- Upper half of a hollow wing that serves as the carrying handle of an underwater vehicle.
- Datum: centre of the flat joint with the lower half; x along the span, z up.
- Lower half: a rounded outline 112 x 28 mm. It has 2.4 mm holes at x ±20. At x ±34 it has 5.1 mm sockets, 1.2 mm deep, whose ST2.2 x 6.5 tapping screws come from below with their heads' seats at z -2.7.
- Inside, a metal plate 33 x 21 mm reaches z 1, and two bolt heads at x ±5.5 reach z 2.7. Neither may be touched.
- Load: a hand lifts with up to 150 N under the wing; both halves must bend together.
- The inside floods. Sea water, sun, wet hands.
- Need: 1,500 a year.

Bending decides this half: two loose skins would slide on each other, so the joint has to carry shear. Two pins enter the 2.4 mm holes, and two 4.9 mm spigots enter the sockets round the screws. A 1.2 mm rib joins pin and screw boss on each side.

The crown rises 6.2 mm above the joint, with a 1.8 mm wall. That leaves 4.4 mm inside, 1.7 mm above the bolt heads. The screws cut their own thread in 1.8 mm holes that stop at z 4.1, so they don't show on top.

A 10 mm vent through the crown at x 0, the highest point inside, lets the air out as the wing floods. Without it, about 5 cm³ of air stays under the crown while the vehicle is upright, and lifts with some 5 g; at a 5 mm one, surface tension could hold back nearly half of the air. The vent weakens the crown only over the metal plate, which backs the wing there, and its rim is bevelled for the hand.

It is moulded in PC-ABS and painted, which gives a smooth grip with no machining. Pins, ribs, bosses and vent all point along the mould's opening and carry draft. The outline tapers to a thin edge at both tips, with no corner to catch a line.

The model, in build123d:

```python
"""Wing top."""

import functools
import math
from build123d import *

DRAFT = 0.75
SMALL_PILOT, SMALL_PASS, SMALL_WELL, SMALL_BOSS = 1.8, 2.4, 4.6, 5  # for ST2.2 screws
WING_AT, WING_SPAN, WING_CHORD, WING_T, WING_FULL, WING_WALL = (0, 163.5, 121.5), 112, 28, 12.4, 2.3, 1.8
WING_SCREW_X = 34
WING_SEAT = 2.7
WING_PIN_X = 20
WING_VENT_D = 10  # surface tension could hold air back at a much smaller one
TENON_L, TENON_W, TENON_TOP_Z, TENON_PLAY = 19, 8, 119.5, 0.1
WING_RIB_PITCH = 7.5
WING_RIBS = 5
WING_SPIGOT, WING_RIB = 1.2, 1.2  # spigots and ribs make the halves bend as one
WING_ARCH = (0.42, 0.72, 0.93)  # fullness of the section
SIDES = (1, -1)


def sin(angle):
    return math.sin(math.radians(angle))


def tan(angle):
    return math.tan(math.radians(angle))


def both(spots):
    """Each spot to port, then to starboard."""
    return [(side * spot[0], *spot[1:]) for spot in spots for side in SIDES]


def turned(outline):
    """A solid of revolution about z from its (radius, z) outline."""
    with BuildPart() as solid:
        with BuildSketch(Plane.XZ):
            Polygon(*outline, align=None)
        revolve(axis=Axis.Z)
    return solid.part


def post(d, start, end, draft=DRAFT):
    """A moulded boss or core pin along z: d across at its free end, start, and thicker toward end."""
    return turned([(0, start), (d / 2, start), (d / 2 + abs(end - start) * tan(draft), end), (0, end)])


def rod(d, start, end):
    return post(d, start, end, 0)


def arch(rise, reach, shoulder):
    """Control points of an arch that is 2 wide and 1 high."""
    crown = (64 - 12 * rise - 30 * shoulder) / 20
    return [(1, 0), (1, rise), (reach, shoulder), (0, crown), (-reach, shoulder), (-1, rise), (-1, 0)]


def wing_body(inset, way):
    """Half the wing above or below its middle plane; the room inside reaches a little past that plane."""
    span, chord, thick = WING_SPAN / 2 - 3 * inset, WING_CHORD / 2 - inset, WING_T / 2 - inset
    sections = []
    for k in range(-10, 11):
        along = sin(k * 8.4) / sin(84)
        full = max(1 - abs(along) ** WING_FULL, 0.02) ** (1 / WING_FULL) if abs(k) < 10 else 0.1
        base = -way * 0.2 * bool(inset)
        arc = Edge.make_bezier(*[(span * along, chord * full * u, base + way * (thick * full + abs(base)) * v) for u, v in arch(*WING_ARCH)])
        sections.append(Wire([arc, Edge.make_line(arc @ 1, arc @ 0)]))
    return Solid.make_loft(sections)


def wing_room(way):
    """The inside of a wing half, less its bosses and ribs."""
    with BuildPart() as room:
        add(wing_body(WING_WALL, way))
        with Locations(*both([(WING_SCREW_X, 0)])):
            add(post(SMALL_BOSS + (0 if way > 0 else 2.8), -way, way * WING_T), mode=Mode.SUBTRACT)
        with Locations(*both([(WING_PIN_X, 0)])):
            add(post(SMALL_BOSS - (WING_WALL if way > 0 else 0), -way, way * WING_T), mode=Mode.SUBTRACT)
        with BuildSketch(Plane.XY.offset(-way * 0.5)):
            with Locations(*both([((WING_PIN_X + WING_SCREW_X) / 2, 0)])):
                Rectangle(WING_SCREW_X - WING_PIN_X, WING_RIB)
        extrude(amount=way * WING_T / 2, taper=-DRAFT, mode=Mode.SUBTRACT)
        if way < 0:
            add([Pos(x, 0) * post(SMALL_BOSS + 0.1, -WING_SPIGOT, 1) for x, in both([(WING_SCREW_X,)])])
            with BuildSketch(Plane.XY.offset(TENON_TOP_Z - WING_AT[2])):  # the metal plate's bed in the lower half: a collar and ribs
                SlotOverall(TENON_L + 2 * WING_WALL, TENON_W + 2 * WING_WALL)
            extrude(amount=-WING_T / 2, taper=-DRAFT, mode=Mode.SUBTRACT)
            with BuildSketch(Plane.XY.offset(TENON_TOP_Z - WING_AT[2])), GridLocations(WING_RIB_PITCH, 0, WING_RIBS, 1):
                Rectangle(WING_RIB, WING_CHORD)
            extrude(amount=-WING_T / 2, taper=-DRAFT, mode=Mode.SUBTRACT)
    return room.part


def wing_pins():
    """What the top reaches into the bottom with: pins, and the spigots round its screws."""
    return ([Pos(x, 0) * post(SMALL_PILOT + 0.4, -2, 0.5) for x, in both([(WING_PIN_X,)])] +
            [Pos(x, 0) * (post(SMALL_BOSS - 0.1, -WING_SPIGOT, 0.5) - rod(SMALL_PILOT, -WING_SEAT, 1)) for x, in both([(WING_SCREW_X,)])])


def wing_mortise():
    with BuildPart() as mortise:
        with BuildSketch(Plane.XY.offset(TENON_TOP_Z - WING_AT[2])):
            SlotOverall(TENON_L + 2 * TENON_PLAY, TENON_W + 2 * TENON_PLAY)
        extrude(amount=-WING_T, taper=-DRAFT)
    return mortise.part


def wing_vent():
    """It lets the air out at the crown. It has draft from inside, and a bevelled rim for the hand."""
    radius, crown = WING_VENT_D / 2, WING_T / 2
    return turned([(0, 0), (radius + (crown - 1) * tan(DRAFT), 0), (radius, crown - 1), (radius + 2, crown + 1), (0, crown + 1)])


def wing_holes(way):
    if way > 0:
        return [Pos(x, 0) * rod(SMALL_PILOT, -1, 6.8 - WING_SEAT) for x, in both([(WING_SCREW_X,)])] + [wing_vent()]
    return ([Pos(x, 0) * (post(SMALL_WELL, -WING_SEAT, -WING_T) + rod(SMALL_PASS, -WING_T / 2, 1)) for x, in both([(WING_SCREW_X,)])] +
            [Pos(x, 0) * rod(SMALL_PASS, -WING_T, 1) for x, in both([(WING_PIN_X,)])] + [wing_mortise()])


@functools.cache
def make_wing_top():
    with BuildPart() as wing:
        add(wing_body(0, 1))
        add(wing_room(1), mode=Mode.SUBTRACT)
        add(wing_pins())
        add(wing_holes(1), mode=Mode.SUBTRACT)
    return wing.part


result = make_wing_top()
```
